- Base of a folding pocket drone; 100,000 a year.
- Datum: table, mid-aircraft; x aft, y right, z up, mm.
- Arms pivot at (±50.8, ±23): roots 9.4 wide, z 3.65–13.15, bored 5.1 below z 8.4, 3.8 above; open 68° off x, fold 117° front, 108° rear; lift 0.38 N at radius 40.5, plus knocks.
- Acetal leaves 1.5×6.4×17 press on the roots, 121.5° (front) or 126° (rear) from the open arm.
- Caps, bored 3.6×0.8, start at z 13.35; 1.4×12 screws rise through the pivots into the upper shell. Its skirt laps the rim from outside, down to z 14.8 at the nose, 17 at the tail, 20.2–21.7 amidships; over the arms it comes down to 13.4.
- Battery 70×18, centred x 10, enters from below to z 14.5; barbs y ±11.3, z 10.2; socket boss 8.6×7.4 at x 40.
- Board undersides: z 22.7, holes (−15.5, ±7.1), (41.5, ±7.1); z 13.5, holes (−30.8, ±8). A switch on the upper board, at x 30, is pressed down with 2.6 N.
- Camera 7.8 wide; pivots 2.5, x −68.2, z 11.2, ends y ±5.9, each with a rubber friction ring 1.0 thick beside the camera.
- Lamps 3.0, x −55 and 57.

So many seats in one piece call for moulding. I use ABS with 1.1 mm walls, and core and cavity meet in every opening, so the mould needs no slides.

Each hinge post is hollow for its screw. It is 5.0 across at the foot and necks to 3.6 at z 8.4 to suit the arm's two bores, with a bevel at its root. The ends of the side wall stop the arm both ways. They touch it only up to z 6.4, close to the post's root, so a knock bends the post less; a 1.4 mm buttress backs the open stop. A knock of about 30 N may still yield a post, which is to be tested.

Gusseted blocks on the floor grip the leaf springs. In the battery well, bars reach in to y ±10.85 and hold the barbs by 0.45. Notches 17.4 wide let fingers reach the clips. Bosses with 1.1 pilots carry the boards.

The model, in FreeCAD:

```python
"""Lower body."""

import math
import FreeCAD as App
import Part
from FreeCAD import Vector

DRAFT = 1.0
RIB_DRAFT = 0.5
WALL = 1.0
FAR = 90  # beyond the body
LEAD_IN = 0.3  # chamfer at the mouth of a fit and on the end that enters it
SCREW_PILOT = 1.1
SCREW_CLEAR = 1.6
SCREW_WELL = 2.9
SCREW_BOSS = 3.2
HINGE_X, HINGE_Y = 50.8, 23.0
ARM_Z = 8.4  # split line of the arms
ARM_ANGLE = 68  # from the long axis, open
FOLD = {-1: 117, 1: 108}  # front, rear
CAMERA_X, CAMERA_Z = -68.2, 11.2
BUTTON_X = 30
CRUSH = 0.09
GLUE_GAP = 0.15
PLAY = 0.2
FOOT_HEIGHT, FOOT_D = 0.5, 5.4
FLOOR, HULL_WALL = 1.1, 1.1
HULL_BLEND = 0.6  # round the belly
HULL_PLAN = [(-72.5, 6.3, 18.5), (-62.9, 21.1, 18.5), (-52.4, 27.6, 6), (-44.6, 27.6, 1.5), (-43.5, 13, 11), (-27.7, 13, 1.4),
             (-25.5, 10.5, 1), (-2.8, 10.5, 1), (-0.3, 12.5, 1.4), (35.5, 12.5, 13), (42.2, 27.6, 1.5), (54.5, 27.6, 4), (61.4, 21.2, 7),
             (66.5, 8.7, 38)]
CHIN = [(-FAR, 5.2, 0), (-64.2, 5.2, 2), (-59.7, FOOT_HEIGHT, 0), (FAR, FOOT_HEIGHT, 0)]  # underside: x, z, radius
DECK_Z = 21.5  # roof of the side recesses
DECK_PLAN = [(-41.4, 18.5, 0), (-18, 22, 60), (20, 22.3, 200), (37.6, 22.8, 0)]
RIM = [(-FAR, 15.4), (-71, 15.4), (-61, 18), (-52, 18), (-46, DECK_Z + WALL), (43, DECK_Z + WALL), (49, 18.4), (FAR, 18.4)]  # x, z
BROW_WIDTH, BROW_Z, BROW_DEPTH = 19, 11.5, 0.12  # shallow panel round the camera
LUG_Z = 3.35  # ledge under the arms
POST_D, POST_SEAT_D, POST_NECK, POST_SCREW_Z = 5.0, 7.2, 3.6, 6.6  # the neck leaves room for the wires
RING_SEAT = 0.8
STOP_TOP, STOP_RELIEF, BUTTRESS_THICK = 6.4, 0.15, 1.5  # the stops bear low, so a knock bends the post less
SWITCH_RIBS, SWITCH_RIB_LENGTH = (-3, 3), 19  # under the board, each side of the switch
NOTCH_WIDTH, NOTCH_BACK = 9.4, -66.2
CHEEK_BACK, CHEEK_FLARE_Z, CHEEK_FLARE = -64.2, 13.8, 25  # the flare squeezes the friction rings in
FINGER_NOTCH_WIDTH, FINGER_NOTCH_Z = 17.4, 8.6
WELL_PLAN = [(-25.3, 9.4, 0.6), (-2.3, 9.4, 1), (0.3, 11.5, 1), (27, 11.5, 4), (33, 9.4, 4), (45.3, 9.4, 0.6)]
WELL_TOP = 14.7
WELL_SINGLE_WALL = (-26.3, 32)  # between these the well's wall is the belly's
WELL_VENTS, WELL_VENT_SIZE = 7, (9, 3.2)
CATCH_WIDTH, CATCH_Y, CATCH_TOP, CATCH_SHAFT = 11, 10.85, 10.1, (10, 11.5)
LAMPS_X, LAMP_HOLE = (-55, 57), 2.0
LAMP_D, LAMP_SOCKET, LAMP_Z = 3.0, 5.2, 6.8  # seat of a T-1 lamp
DETENT_ANGLE = {end: 180 - fold / 2 for end, fold in FOLD.items()}  # of the nose, from the arm's direction, open and folded
DETENT_DEPTH = 0.5
DETENT_PRELOAD = 0.45
DETENT_NOSE = 2.0
DETENT_REACH = 2.0
DETENT_THICK, DETENT_HEIGHT, DETENT_FREE, DETENT_ROOT = 1.5, 6.4, 13.5, 3.5
DETENT_Z = 1.9  # the leaf swings clear of the floor
DETENT_SKEW = {-1: 6, 1: 11}  # of the leaf, from the tangent
DETENT_BEAD, DETENT_GRIP, DETENT_HOLDER, DETENT_GUSSET = 2.1, 2.8, 4.2, 5.5
ARM_WIDTH = 9.4
ARM_HALF = 4.75
TRUNNION_D = 2.5
TRUNNION_END = 5.9
BATTERY_X = 10
CASE_SLOT_PITCH = 6.8
SOCKET_X = 30
SOCKET_BOSS = (8.6, 7.4)
FLIGHT_BOARD_Z = 22.7
FLIGHT_SCREWS = [(x, side * 7.1) for x in (-15.5, 41.5) for side in (1, -1)]
WIFI_BOARD_Z = 13.5
WIFI_SCREWS = [(-30.8, side * 8) for side in (1, -1)]
WIFI_RESTS = [(-57, side * 9.6) for side in (1, -1)]
CORNERS = {(-1, -1): "front left", (-1, 1): "front right", (1, 1): "rear right", (1, -1): "rear left"}
FLOOR_Z = FOOT_HEIGHT + FLOOR
RING_Z = ARM_Z + ARM_HALF + PLAY
POST_TOP = RING_Z + RING_SEAT
HINGES = [(end * HINGE_X, side * HINGE_Y) for end, side in CORNERS]


def both_sides(half):
    return [*half, *[(x, -y, r) for x, y, r in half[::-1] if y]]


def on_side(corners, side, end=1):
    return [(end * x, side * y, r) for x, y, r in corners]


def rectangle(x0, x1, y0, y1, radius=0):
    return [(x0, y0, radius), (x1, y0, radius), (x1, y1, radius), (x0, y1, radius)]


def outline(corners, z=0, grow=0):
    """The level wire round rounded corners, moved outward by grow."""
    points = [Vector(c[0], c[1], z) for c in corners]
    radii = [c[2] if len(c) > 2 else 0 for c in corners]
    if sum(a.x * b.y - a.y * b.x for a, b in zip(points, points[1:] + points[:1])) < 0:
        points, radii = points[::-1], radii[::-1]
    bends = []
    for before, point, after, radius in zip(points[-1:] + points, points, points[1:] + points[:1], radii):
        a, b = (point - before).normalize(), (after - point).normalize()
        turn = math.atan2(a.cross(b).z, a.dot(b))
        corner = point + Vector(a.y + b.y, -a.x - b.x, 0) * (grow / (1 + a.dot(b)))
        radius = max(radius + math.copysign(1, turn) * grow, 0) if radius else 0
        run = radius * math.tan(abs(turn) / 2)
        crest = corner + (b - a).normalize() * (radius / math.cos(turn / 2) - radius) if radius else None
        bends.append((corner - a * run, crest, corner + b * run))
    edges = []
    for (start, crest, end), following in zip(bends, bends[1:] + bends[:1]):
        if crest is not None:
            edges.append(Part.Arc(start, crest, end).toShape())
        if (following[0] - end).Length > 1e-6:
            edges.append(Part.makeLine(end, following[0]))
    return Part.Wire(edges)


def upright(corners, grow=0):
    """The face inside corners of the side view, x and z."""
    return Part.Face(outline(corners, 0, grow)).rotated(Vector(0, 0, 0), Vector(1, 0, 0), 90)


def drafted(corners, start, to, draft=DRAFT, grow=0):
    """A level outline extruded to a height. It narrows by the draft on the way, or widens if that is negative."""
    taper = abs(to - start) * math.tan(math.radians(draft))
    return Part.makeLoft([outline(corners, start, grow), outline(corners, to, grow - taper)], True, True)


def stud(x, y, d, start, to, draft=RIB_DRAFT):
    """A drafted round boss or core pin, d across where it starts."""
    taper = abs(to - start) * math.tan(math.radians(draft))
    return Part.makeCone(d / 2, d / 2 - taper, abs(to - start), Vector(x, y, start), Vector(0, 0, math.copysign(1, to - start)))


def lead_in(x, y, d, z, way, size=LEAD_IN):
    """The chamfer at the mouth of a bore that runs from z up (1) or down (-1)."""
    return stud(x, y, d + 2 * size, z, z + way * (size + 0.1), 45)


def beyond_line(line, z, grow=0):
    """All that lies between a line of the side view and the height z, right across the body."""
    face = upright([*line, (FAR, z), (-FAR, z)], grow)
    return face.translated(Vector(0, FAR, 0)).extrude(Vector(0, -2 * FAR, 0))


def heading(end, side):
    """Direction of an open arm, from +x."""
    return side * (90 - end * (90 - ARM_ANGLE))


def polar(radius, angle):
    return Vector(radius * math.cos(math.radians(angle)), radius * math.sin(math.radians(angle)), 0)


def hull(inset=0, floor=0):
    """The lower body's outer shape, or the room within walls and floor of these thicknesses."""
    solid = drafted(both_sides(HULL_PLAN), 0, 30, -RIB_DRAFT, -inset)
    return solid.cut(beyond_line(CHIN, -5, floor))


def well():
    return drafted(both_sides(WELL_PLAN), 0, WELL_TOP, RIB_DRAFT)


def well_housing(grow):
    """The battery well with this much of its walls and roof."""
    front, back = WELL_SINGLE_WALL
    across = rectangle(front + WALL - grow, back - WALL + grow, -20, 20)
    top = WELL_TOP + grow
    return [drafted(across, top, 0, -RIB_DRAFT), drafted(both_sides(WELL_PLAN[-3:]), top, 0, -RIB_DRAFT, grow)]


def well_vent(x, z):
    """A slot across the well's roof."""
    length, width = WELL_VENT_SIZE
    r, y = width / 2, (length - width) / 2
    edges = [Part.Arc(Vector(x + r, y, z), Vector(x, y + r, z), Vector(x - r, y, z)).toShape(),
             Part.makeLine(Vector(x - r, y, z), Vector(x - r, -y, z)),
             Part.Arc(Vector(x - r, -y, z), Vector(x, -y - r, z), Vector(x + r, -y, z)).toShape(),
             Part.makeLine(Vector(x + r, -y, z), Vector(x + r, y, z))]
    return Part.Face(Part.Wire(edges)).extrude(Vector(0, 0, 2))


def arm_opening(end, side):
    """The gap in the wall that an arm swings through. Up to STOP_TOP the wall's two ends lie against the arm's flanks as its stops."""
    shut, reach, rooms = ARM_ANGLE + FOLD[end], 14 if end > 0 else 10, []
    for z, gap in ((LUG_Z, 0), (STOP_TOP, STOP_RELIEF)):
        half = ARM_WIDTH / 2 - (ARM_Z - z) * math.tan(math.radians(DRAFT)) + gap
        opened, folded = polar(half, ARM_ANGLE - 90), polar(half, shut + 90)
        points = [opened, opened + polar(10, ARM_ANGLE), Vector(-reach - gap, 9 + gap, 0), folded + polar(reach + gap, shut), folded]
        rooms.append(drafted(on_side([(HINGE_X + p.x, HINGE_Y + p.y, 0) for p in points], side, end), z, 30, -DRAFT))
    return rooms


def buttress(end, side):
    """A rib along the open arm that widens its stop and ties it to the floor."""
    near = ARM_WIDTH / 2 - STOP_RELIEF
    points = [polar(across, ARM_ANGLE - 90) + polar(along, ARM_ANGLE) for along, across, _ in rectangle(0.5, 8, near, near + BUTTRESS_THICK)]
    plan = on_side([(HINGE_X + p.x, HINGE_Y + p.y, 0) for p in points], side, end)
    return drafted(plan, STOP_TOP, FLOOR_Z - 0.3, -RIB_DRAFT).common(hull(WALL / 2, FLOOR / 2))


def camera_notch():
    return drafted(rectangle(-FAR, NOTCH_BACK, -NOTCH_WIDTH / 2 + 0.05, NOTCH_WIDTH / 2 - 0.05), 5, 30, -RIB_DRAFT)


def catch_shaft(side):
    """The room above a battery catch, open through the well's roof."""
    plan = rectangle(BATTERY_X - CATCH_WIDTH / 2, BATTERY_X + CATCH_WIDTH / 2, *CATCH_SHAFT)
    return drafted(on_side(plan, side), CATCH_TOP, WELL_TOP + 2, -RIB_DRAFT)


def detent_place(end, side):
    """A detent spring's leaf runs along x from the origin, and its nose points along -y, into the arm's root."""
    hand = end * side
    way = heading(end, side) - hand * DETENT_ANGLE[end]
    bend = way - hand * DETENT_SKEW[end]
    nose = polar(ARM_WIDTH / 2 - DETENT_DEPTH + DETENT_NOSE / 2, way)
    at = Vector(end * HINGE_X, side * HINGE_Y, DETENT_Z + DETENT_HEIGHT / 2) + nose + polar(DETENT_REACH - DETENT_NOSE / 2 - DETENT_PRELOAD, bend)
    turn = App.Rotation(Vector(0, 0, 1), bend - 90) * App.Rotation(Vector(0, 1, 0), 0 if hand > 0 else 180)
    return App.Placement(at, turn)


def detent_plan(end, side, *bounds):
    """A rectangle in a detent spring's own x and y, as corners in the aircraft's."""
    points = [detent_place(end, side).multVec(Vector(x, y, 0)) for x, y, _ in rectangle(*bounds)]
    return [(p.x, p.y) for p in points]


def detent_holder(end, side):
    """A block on the floor for a detent spring's root, with a gusset each way. At the rear it leans on the battery well."""
    mouth, tail, half = DETENT_FREE, DETENT_FREE + DETENT_ROOT + WALL, DETENT_HOLDER / 2
    ribs = [(mouth, tail, -half, half + WALL * (end > 0)), (mouth, mouth + WALL, 0, DETENT_GUSSET), (tail - WALL, tail, -DETENT_GUSSET, 0)]
    blocks = [drafted(detent_plan(end, side, *rib), DETENT_Z + DETENT_HEIGHT, FLOOR_Z - 0.3, -RIB_DRAFT) for rib in ribs]
    return blocks[0].fuse(blocks[1:]).removeSplitter().common(hull(WALL / 2, FLOOR / 2))


def detent_slot(end, side):
    """The slot that grips the root and locks its bead."""
    half, grip, top = (DETENT_THICK - CRUSH) / 2, DETENT_Z + DETENT_GRIP, DETENT_Z + DETENT_HEIGHT
    slot = detent_plan(end, side, DETENT_FREE - 0.5, DETENT_FREE + DETENT_ROOT + 0.05, -half, half)
    bead = detent_place(end, side).multVec(Vector(DETENT_FREE + DETENT_ROOT / 2, 0, 0))
    return [Part.Face(outline(slot, grip)).extrude(Vector(0, 0, -DETENT_GRIP)), drafted(slot, grip, top, -RIB_DRAFT),
            drafted(slot, top - 2 * LEAD_IN, top, -30), stud(bead.x, bead.y, DETENT_BEAD - CRUSH, DETENT_Z, top, -RIB_DRAFT)]


def hinge_post(x, y):
    """The seat, the post for the lower eye with a bevel at its root, a cone, and the neck for the upper eye."""
    seat, cone, lean = ARM_Z - ARM_HALF, ARM_Z - (POST_D - POST_NECK) / 2, math.tan(math.radians(RIB_DRAFT))
    post = lambda z: (POST_D / 2 - (z - FLOOR_Z) * lean, z)
    neck = POST_NECK / 2 - (POST_TOP - ARM_Z) * lean
    profile = [(0, FLOOR_Z - 0.3), (POST_SEAT_D / 2 + 0.04, FLOOR_Z - 0.3), (POST_SEAT_D / 2, seat),
               (post(seat)[0] + LEAD_IN, seat), post(seat + LEAD_IN), post(cone),
               (POST_NECK / 2, ARM_Z), (neck, POST_TOP - LEAD_IN), (neck - LEAD_IN, POST_TOP), (0, POST_TOP)]
    return upright(profile).revolve(Vector(0, 0, 0), Vector(0, 0, 1), 360).translated(Vector(x, y, 0))


body = hull()
belly = min(body.Faces, key=lambda f: f.CenterOfMass.z)
body = body.makeFillet(HULL_BLEND, sorted(belly.Edges, key=lambda e: e.CenterOfMass.x)[1:])
body = body.fuse(drafted(both_sides(DECK_PLAN), DECK_Z + WALL, DECK_Z, DRAFT))
body = body.cut(hull(HULL_WALL, FLOOR).cut(well_housing(WALL)))
body = body.cut(beyond_line(RIM, 40))

# Holders of the detent springs
body = body.fuse([detent_holder(*corner) for corner in CORNERS])
for corner in CORNERS:
    body = body.cut(detent_slot(*corner))

# Battery well, with vents, a window for the socket, finger notches and catches
body = body.cut(well())
vents = [well_vent(BATTERY_X + (i - (WELL_VENTS - 1) / 2) * CASE_SLOT_PITCH, WELL_TOP - 0.5) for i in range(WELL_VENTS)]
socket_x, socket_y = SOCKET_BOSS[0] / 2 + 0.3, SOCKET_BOSS[1] / 2 + 0.3
window = rectangle(BATTERY_X + SOCKET_X - socket_x, BATTERY_X + SOCKET_X + socket_x, -socket_y, socket_y, 0.6)
body = body.cut([*vents, Part.Face(outline(window, WELL_TOP - 0.5)).extrude(Vector(0, 0, 2))])
notch = rectangle(BATTERY_X - FINGER_NOTCH_WIDTH / 2, BATTERY_X + FINGER_NOTCH_WIDTH / 2, -15, 15)
body = body.cut(drafted(notch, 0, FINGER_NOTCH_Z))
catches = []
for side in (1, -1):
    profile = [(CATCH_Y, CATCH_TOP), (CATCH_Y, CATCH_TOP - 0.4), (12, FINGER_NOTCH_Z + 0.2), (12, CATCH_TOP), (CATCH_Y, CATCH_TOP)]
    points = [Vector(BATTERY_X - CATCH_WIDTH / 2 + 0.3, side * y, z) for y, z in profile]
    catches.append(Part.Face(Part.makePolygon(points)).extrude(Vector(CATCH_WIDTH - 0.6, 0, 0)))
body = body.fuse(catches)
body = body.cut([catch_shaft(side) for side in (1, -1)])

# Hinges: buttress, opening, hollow post with a neck on a seat, ring foot
body = body.fuse([buttress(*corner) for corner in CORNERS])
for rooms in zip(*[arm_opening(*corner) for corner in CORNERS]):
    body = body.cut(list(rooms))
for x, y in HINGES:
    body = body.fuse(hinge_post(x, y))
    body = body.fuse(stud(x, y, FOOT_D, FOOT_HEIGHT, 0, 20))
    body = body.cut(stud(x, y, SCREW_WELL, POST_SCREW_Z, 0, -RIB_DRAFT))
    body = body.cut(stud(x, y, SCREW_CLEAR, POST_TOP, POST_SCREW_Z, -RIB_DRAFT))

# Camera: cheeks with slots for the trunnions, and the notch between them
cheeks = rectangle(-FAR, CHEEK_BACK, -NOTCH_WIDTH / 2 - FLOOR, NOTCH_WIDTH / 2 + FLOOR)
body = body.fuse(drafted(cheeks, RIM[0][1] - 0.4, 0, -RIB_DRAFT).common(hull(WALL / 2, FLOOR / 2)))
body = body.cut(camera_notch())
between = rectangle(NOTCH_BACK - 1, CHEEK_BACK + 1, -NOTCH_WIDTH / 2 + 0.1, NOTCH_WIDTH / 2 - 0.1)
body = body.cut(drafted(between, 2, 30, -RIB_DRAFT).common(hull(HULL_WALL, FLOOR)))
seat = (TRUNNION_D + PLAY) / 2
slot = [(seat, 0), (seat + 0.05, CHEEK_FLARE_Z - CAMERA_Z), (seat + 0.8, 5)]
slot += [(-x, z) for x, z in slot[::-1]]
points = [Vector(CAMERA_X + x, -TRUNNION_END - 0.3, CAMERA_Z + z) for x, z in slot]
bottom = Vector(CAMERA_X, -TRUNNION_END - 0.3, CAMERA_Z - seat)
trunnions = Part.Wire([Part.Arc(points[-1], bottom, points[0]).toShape(), *Part.makePolygon(points).Edges])
body = body.cut(Part.Face(trunnions).extrude(Vector(0, 2 * (TRUNNION_END + 0.3), 0)))
flare = rectangle(CAMERA_X - 2, CHEEK_BACK + 1, -NOTCH_WIDTH / 2, NOTCH_WIDTH / 2)
body = body.cut(drafted(flare, CHEEK_FLARE_Z, RIM[0][1], -CHEEK_FLARE))
brow = drafted(rectangle(-FAR, CAMERA_X, -BROW_WIDTH / 2, BROW_WIDTH / 2), BROW_Z, 17, -25)
body = body.cut(brow.cut(hull(BROW_DEPTH)))

# Bosses and ribs for the boards, sockets for the lamps
for points, foot, top in ((FLIGHT_SCREWS, WELL_TOP + WALL / 2, FLIGHT_BOARD_Z), (WIFI_SCREWS, FLOOR_Z - 0.3, WIFI_BOARD_Z)):
    body = body.fuse([stud(x, y, SCREW_BOSS, top, foot, -RIB_DRAFT) for x, y in points])
    body = body.cut([stud(x, y, SCREW_PILOT, top, top - 4.5) for x, y in points])
    body = body.cut([lead_in(x, y, SCREW_PILOT, top, -1) for x, y in points])
for x in SWITCH_RIBS:
    rib = rectangle(BUTTON_X + x - WALL / 2, BUTTON_X + x + WALL / 2, -SWITCH_RIB_LENGTH / 2, SWITCH_RIB_LENGTH / 2)
    body = body.fuse(drafted(rib, FLIGHT_BOARD_Z, WELL_TOP + WALL / 2, -RIB_DRAFT))
body = body.fuse([stud(x, y, 1.6, WIFI_BOARD_Z, FLOOR_Z - 0.3, -DRAFT) for x, y in WIFI_RESTS])
body = body.fuse([stud(x, 0, LAMP_SOCKET, LAMP_Z - 1, FLOOR_Z - 0.3, -DRAFT) for x in LAMPS_X])
body = body.cut([Part.makeCylinder((LAMP_D + GLUE_GAP) / 2, 2.8, Vector(x, 0, LAMP_Z - 3.8)) for x in LAMPS_X])
body = body.cut([stud(x, 0, LAMP_D + GLUE_GAP, LAMP_Z - 3.8, FLOOR_Z, 3) for x in LAMPS_X])
body = body.cut([Part.makeCylinder(LAMP_HOLE / 2, FLOOR_Z, Vector(x, 0, 0)) for x in LAMPS_X])

result = body.removeSplitter()
Part.show(result)
```
